We need 24 of these a year, eight to a vehicle. Each keeps a 20 mm stainless pivot pin of a bin lift from turning or creeping out of its plates.

The pin ends in a spigot, 16 mm in diameter and 7 mm long, which stands clear of the plate's face. Take the pin's axis as datum. An M6 button-head screw goes into the plate 34 mm away. The part lies flat on the plate and is fixed to the spigot for good, so that pin and part come out together.

Under a full bin, friction tries to turn the pin with about 8 N m. The lift works outdoors, in rain and mud.

At the screw, 8 N m is only 8 / 0.034 = 235 N. On a 6 mm screw in 4 mm plate that bears with 10 MPa, so strength doesn't set the thickness. I take 4 mm because it leaves 3 mm of the spigot standing proud for a weld all round.

The material is stainless 304, like the pin, so the weld joins like to like and nothing needs paint where the pin is drawn out. It is laser-cut flat.

The 16.2 mm hole drops over the spigot with 0.2 mm of play. Round it the outline is a 16 mm radius, which tapers to an 11 mm radius round the 6.6 mm screw hole. That leaves 7.7 mm of metal beyond the hole.

The part in build123d (millimetres):

```python
"""Pin flag."""

import math
from build123d import *

CLEAR = {3: 3.2, 4: 4.5, 5: 5.5, 6: 6.6, 8: 9, 10: 11, 12: 13.5}  # clearance holes
LIFT_PIN = 20
FLAG_REACH = {20: 34, 40: 55}
FLAG_T = 4


def sin(a):
    return math.sin(math.radians(a))


def tan(a):
    return math.tan(math.radians(a))


def rounded(points, radii):
    """The flat face through points, each corner rounded to its radius."""
    ends = []
    for a, p, b, r in zip([points[-1], *points], points, [*points[1:], points[0]], radii):
        u, v = (a - p).normalized(), (b - p).normalized()
        half = u.get_angle(v) / 2
        ends.append((p + u * (r / tan(half)), p + (u + v).normalized() * (r / sin(half) - r), p + v * (r / tan(half))) if r else (p, None, p))
    edges = [Edge.make_three_point_arc(*corner) for corner in ends if corner[1] is not None]
    edges += [Edge.make_line(a[2], b[0]) for a, b in zip(ends, [*ends[1:], ends[0]]) if (a[2] - b[0]).length > 1e-6]
    return Face(Wire(edges))


def shape_of(points, r=0):
    return rounded([Vector(p[0], p[1]) for p in points], [p[2] if len(p) > 2 else r for p in points])


def outline(points, r=0, mode=Mode.ADD):
    """Sketches a polygon; a third number rounds that corner, r the others."""
    add(shape_of(points, r), mode=mode)


def holes(points, d):
    with Locations(*points):
        Circle(d / 2, mode=Mode.SUBTRACT)


d = LIFT_PIN

with BuildPart() as flag:
    with BuildSketch():
        outline([(0, -d / 2 - 4), (FLAG_REACH[d], -10), (FLAG_REACH[d], 10), (0, d / 2 + 4)])
        Circle(d / 2 + 6)
        with Locations((FLAG_REACH[d], 0)):
            Circle(11)
        holes([(0, 0)], d - 3.8)
        holes([(FLAG_REACH[d], 0)], CLEAR[6])
    extrude(amount=FLAG_T)

result = flag.part
```
